A lathe tool holder hangs on its post from a nut, which the user turns by hand to set the tool's height. We need 8,000 of these nuts a year.

All positions are from the axis of the upright M10 × 1 stud it runs on:
- The post's flat top begins beyond a plane 7.9 mm behind the axis. The nut's underside must reach at least 3 mm past that plane.
- Two 8 mm screws stand beside it, 19 mm to left and right and 4.5 mm forward.
- The holder's front face is 11 mm forward.
- A spring washer, 18 mm across, lies on top. A lock nut above it, tightened to 10 N m, presses down with about 7 kN.
- The stud has 39 mm of usable thread. Washer and lock nut take 9.2 mm, and 20 mm must remain for travel.
- Height is set to 0.05 mm with oily fingers, among coolant and chips.

Reach and grip both ask for a large diameter, and the neighbouring screws limit it. At 28 mm the nut clears them by 1.5 mm and stands 3 mm proud of the holder's front, within reach of a thumb. Its flat underside, 13.3 mm in radius inside the chamfer, reaches 5.4 mm past the plane.

A height of 6 mm leaves 23.8 mm of travel. The 5.5 mm of thread between the countersinks carries 7 kN at about 7,000 / (π × 9 × 5.5 × 0.5) = 90 MPa, so free-cutting steel is strong enough, and it turns and taps quickly from bar. Blackening holds an oil film.

The underside is faced in the same chucking as the thread, so it stays square and the height doesn't wander as the nut turns.

A diamond knurl 0.4 mm deep gives grip in oil. The 0.7 mm rim chamfers go deeper than the knurl and keep its burrs off the bearing face.

The model, in FreeCAD:

```python
"""Height nut. The face on z = 0 is the underside, which lands on the post's flat top."""

from math import sqrt
import FreeCAD as App
import Part
from FreeCAD import Vector

STUD_D = 10
STUD_CSK = 10.5
KNURL_D, KNURL_H, KNURL_CHAMFER = 28, 6, 0.7
KNURL_TEETH, KNURL_DEPTH, KNURL_ANGLE = 72, 0.4, 30

X, Z = Vector(1, 0, 0), Vector(0, 0, 1)

# Half section, with the chamfers and the 90 degree countersinks
bore_r, csk_r, knurl_r = STUD_D / 2, STUD_CSK / 2, KNURL_D / 2
csk_h = csk_r - bore_r
section = Part.makePolygon([
    Vector(bore_r, 0, csk_h),
    Vector(bore_r, 0, KNURL_H - csk_h),
    Vector(csk_r, 0, KNURL_H),
    Vector(knurl_r - KNURL_CHAMFER, 0, KNURL_H),
    Vector(knurl_r, 0, KNURL_H - KNURL_CHAMFER),
    Vector(knurl_r, 0, KNURL_CHAMFER),
    Vector(knurl_r - KNURL_CHAMFER, 0, 0),
    Vector(csk_r, 0, 0),
    Vector(bore_r, 0, csk_h),
])
nut = Part.Face(section).revolve(Vector(0, 0, 0), Z, 360)
# A quarter pitch keeps the seam clear of the knurl's diamonds
nut.rotate(Vector(0, 0, 0), Z, 360 / KNURL_TEETH / 4)

groove = KNURL_DEPTH * sqrt(2)
cutter = Part.makeBox(groove, groove, 2 * KNURL_H, Vector(-groove / 2, -groove / 2, -KNURL_H))
for hand in (1, -1):
    tilt = App.Placement(
        Vector(knurl_r, 0, KNURL_H / 2),
        App.Rotation(X, hand * KNURL_ANGLE) * App.Rotation(Z, 45),
    )
    grooves = []
    for i in range(KNURL_TEETH):
        turn = App.Placement(Vector(0, 0, 0), App.Rotation(Z, i * 360 / KNURL_TEETH))
        grooves.append(cutter.transformed((turn * tilt).toMatrix()))
    nut = nut.cut(grooves)

result = nut
Part.show(result)
```
